A robot's tool flange turns in one bearing at the end of the wrist. This part holds the bearing's outer ring and keeps coolant out. Distances are forward from the wrist centre.

- Bearing: 120 mm outside, from 60 to 75 mm. Its outer ring starts at 84.2 mm diameter; the inner ring turns. Eight plain holes on a 105 mm circle lead to M5 threads in the wrist.
- Wrist: a 119.88 mm spigot from 56 to 60 mm, with a shoulder at 56 mm.
- Tool flange: 80 mm across from 75 mm forward, sealed by an 80 × 92 × 6 mm lip seal.
- The tool's rim sweeps past at 86 mm; screws included, nothing may reach it.
- Load: 120 N m tilting the bearing.
- The flange's zero position must be visible. The flange has a dot on its rim at 87 mm, which at zero points away from the wrist's pivot bearing, midway between two screws.
- One per robot, 200 robots a year, IP54.

Everything here is round, so the cap is turned from 6061 tube and anodised against coolant.

Its flat inner face presses on the outer ring at 75 mm. An 88 mm opening keeps it 2 mm clear of the turning inner ring. A thin skirt, 126 mm outside, covers the bearing and slides over the wrist's spigot. It ends 0.3 mm short of the shoulder, so the screws clamp the bearing and not the skirt.

Left dry, that joint would let coolant into the bearing: the skirt has 0.08 mm of play all round the spigot, behind the 0.3 mm gap. So a bead of oil-resistant silicone gasket compound is laid in the corner between spigot and shoulder before the cap goes on. The skirt presses it into the gap and the play, and what comes out is wiped off. Coolant could also follow the screws through their clearance holes, so sealant goes under their heads. Both must cure before the robot meets coolant, and are renewed whenever the cap has been off.

Tilting loads the worst screw with 4 × 120 / (8 × 0.105) = 570 N. That is light enough for 3.6 mm of metal under the heads. Their counterbores are 5.4 mm deep, so the 5 mm heads stay below the front face at 84 mm, 2 mm behind the tool's rim.

The lip seal sits in a 92 mm bore from the front. A drilled dot beside it marks zero, where it lines up with the flange's dot. The eight screws would let the cap go on in eight positions, so its dot is turned away from the pivot bearing before they go in.

CAD program (CadQuery, mm):

```python
"""Front cap."""

import math
import cadquery as cq

LEAD = 0.5  # lead-in chamfer of bores and spigots
CLEAR = {3: 3.4, 4: 4.5, 5: 5.5, 6: 6.6, 8: 9, 10: 11, 16: 18}


def zero_mark(point):
    """One of two dots that face each other when a joint stands at zero. They find the motor's turn, and its encoder does the rest."""
    r, depth = 1, 2
    return (
        cq.Workplane("XZ", origin=point)
        .polyline([(0, -depth), (r, r / math.tan(math.radians(59)) - depth), (r, 1), (0, 1)])
        .close()
        .revolve(360, (0, 0), (0, 1))
    )


J6_BEARING = {"name": "CRBD 05515 B", "outside": 120, "width": 15, "outer_pcd": 105, "count": 8, "screw": 5}

J6_SEAT = 60
FLANGE_SEAL = (80, 92, 6)
J6_BEARING_FRONT, CAP_FRONT, FRONT_CAP = J6_SEAT + J6_BEARING["width"], 84, 126
# Gasket compound seals the skirt's end to the wrist's spigot and shoulder, and sealant the screw heads
FRONT_CAP_PROFILE = [
    (J6_BEARING["outside"] / 2 + 0.02, J6_SEAT - 3.7),
    (FRONT_CAP / 2, J6_SEAT - 3.7),
    (FRONT_CAP / 2, CAP_FRONT),
    (FLANGE_SEAL[1] / 2, CAP_FRONT),
    (FLANGE_SEAL[1] / 2, CAP_FRONT - FLANGE_SEAL[2]),
    (FLANGE_SEAL[1] / 2 - 2, CAP_FRONT - FLANGE_SEAL[2]),
    (FLANGE_SEAL[1] / 2 - 2, J6_BEARING_FRONT),
    (J6_BEARING["outside"] / 2 + 0.02, J6_BEARING_FRONT),
]
FRONT_CAP_MARK = zero_mark((-(FLANGE_SEAL[1] / 2 + 3), 0, CAP_FRONT))

cap = cq.Workplane("XZ").polyline(FRONT_CAP_PROFILE).close().revolve(360, (0, 0), (0, 1))
cap = cap.faces("<Z").edges("%CIRCLE").chamfer(LEAD)
cap = cap.faces(">Z").edges(cq.selectors.RadiusNthSelector(-1)).chamfer(2)
cap = cap.faces(">Z").edges(cq.selectors.RadiusNthSelector(0)).chamfer(0.3)
cap = (
    cap.faces(">Z")
    .workplane(origin=(0, 0, CAP_FRONT))
    .polarArray(J6_BEARING["outer_pcd"] / 2, 180 / J6_BEARING["count"], 360, J6_BEARING["count"])
    .cboreHole(CLEAR[J6_BEARING["screw"]], 9.5, 5.4)
)

result = cap.cut(FRONT_CAP_MARK)
```
